Six small electronic modules in each toy robot, four lamps, a light sensor and a buzzer, share this housing: 180,000 a year. It has a 20 mm cube of room, measured from its centre with y to the back. A 16.8 mm square board, 1.6 mm thick, has its front face at y 1.5 and is pressed forward by the cap. Its part reaches 8.6 mm ahead, either 5.8 mm across on the axis or 12 mm across and 1.6 mm higher; light or sound must get out in front, and the lamp's colour should show all round. The cap closes at y 8.55 with a 17.0 mm square lip, 2.8 mm long, and 6 mm wide barbs above and below, 1.35 to 2.8 mm from the joint. Its edge has a notch over the housing's bottom wall, 3 mm wide about x 6 and 0.5 mm deep, for the stub of a gate. Neighbouring blocks have 6.98 mm sockets, 8.4 mm deep, facing the sides at x 10 (y 5, z 5) and x -10 (y 5, z -5), and should part at 10 to 30 N.

Clear ABS lets the whole cube glow, and it gives the studs the same stiffness as ordinary blocks. The housing is moulded open to the back, with four slides for the flanks and studs.

The rear room is 17.1 mm square and takes board and lip. At y 1.5 it steps in to 15.9 mm, which makes a 0.6 mm ledge all round for the board. The smaller room still clears the 12 mm buzzer and runs to a 1.4 mm front wall with a 5.6 mm square opening.

Two 7 mm studs stand on opposite sides, each straight for 4 mm and then tapered. The cap's barbs snap into windows 6.4 mm wide, cut right through the top and bottom walls, so the slides can form them. The gate is on the joint face, in the bottom wall at x 6, where the cap's notch covers it. Its stub may stand at most 0.5 mm proud; anywhere else on that face it would keep the cap from closing.

The model, in FreeCAD:

```python
"""Module housing."""

import math

import FreeCAD as App
import Part
from FreeCAD import Vector

GRID = 10.0
GAP = 0.05  # every face stands this far inside the grid
HALF, THIN = GRID - GAP, GRID / 2 - GAP
EDGE = 0.3
STUD, STUD_LONG, STUD_FIT, STUD_TAPER, STUD_HOLLOW = 7.0, 8.0, 4.0, 3.5, 4.4
SHELL = 1.4  # wall of the cases
INSIDE = HALF - SHELL
CORNER = SHELL / 2  # radius of the cases' inside corners
DRAFT = 0.6
MODULE_STUDS = [((5, 5, 5), "+x"), ((-5, 5, -5), "-x")]
MODULE_BOARD_Y = 1.5
MODULE_EYE = 5.6
LIP = INSIDE - GAP
LIP_LONG = 2.8
CATCH_WIDE = 6.0
CATCH_AT = 1.2
WAY = {"+x": Vector(1, 0, 0), "-x": Vector(-1, 0, 0)}


def bar(x, y, z):
    """A box between two limits on each axis; a single number reaches that far to both sides."""
    limits = [sorted(v) if isinstance(v, tuple) else (-v, v) for v in (x, y, z)]
    return Part.makeBox(*(b - a for a, b in limits), Vector(*(a for a, b in limits)))


def square(at, wide):
    """A square outline across the x axis, centred on a point."""
    h = wide / 2
    corners = [at + Vector(0, y, z) for y, z in ((-h, -h), (h, -h), (h, h), (-h, h))]
    return Part.makePolygon(corners + corners[:1])


def prism(at, way, wide, long, taper=0):
    if not taper:
        return Part.Face(square(at, wide)).extrude(way * long)
    end = wide - 2 * long * math.tan(math.radians(taper))
    return Part.makeLoft([square(at, wide), square(at + way * long, end)], True, True)


def pocket(top, wide, deep):
    """The drafted hollow of a case, rounded in its corners and all round its floor."""
    a = wide / 2
    b = a - deep * math.tan(math.radians(DRAFT))
    hollow = Part.makeWedge(-b, top - deep, -b, -a, -a, b, top, b, a, a)
    edges = [e for e in hollow.Edges if e.CenterOfMass.y < top - GAP]
    return hollow.makeFillet(CORNER, edges)


def stud(cell, way):
    """Straight where it grips, tapered to lead in, cored from the tip."""
    out = WAY[way]
    root = Vector(*cell) + out * THIN
    grip = prism(root, out, STUD, STUD_FIT)
    lead = prism(root + out * STUD_FIT, out, STUD, STUD_LONG - STUD_FIT, STUD_TAPER)
    core = prism(root + out * STUD_LONG, out * -1, STUD_HOLLOW, STUD_LONG, 1)
    return grip.fuse(lead).cut(core)


def cap_windows(seam, way):
    return [
        bar(CATCH_WIDE / 2 + 0.2, (seam + way * CATCH_AT, seam + way * (LIP_LONG + 0.1)), (s * (LIP - GAP), s * HALF))
        for s in (-1, 1)
    ]


housing = bar(HALF, HALF, HALF)
housing = housing.makeChamfer(EDGE, housing.Edges)
housing = housing.cut(bar(HALF, (INSIDE, HALF), HALF))
housing = housing.cut(bar(INSIDE, (MODULE_BOARD_Y, INSIDE), INSIDE))
housing = housing.cut(pocket(MODULE_BOARD_Y, 2 * INSIDE - 1.2, MODULE_BOARD_Y + INSIDE))
housing = housing.cut(bar(MODULE_EYE / 2, (-HALF, -INSIDE), MODULE_EYE / 2))
for window in cap_windows(INSIDE, -1):
    housing = housing.cut(window)
for cell, way in MODULE_STUDS:
    housing = housing.fuse(stud(cell, way))

result = housing.removeSplitter()
Part.show(result)
```
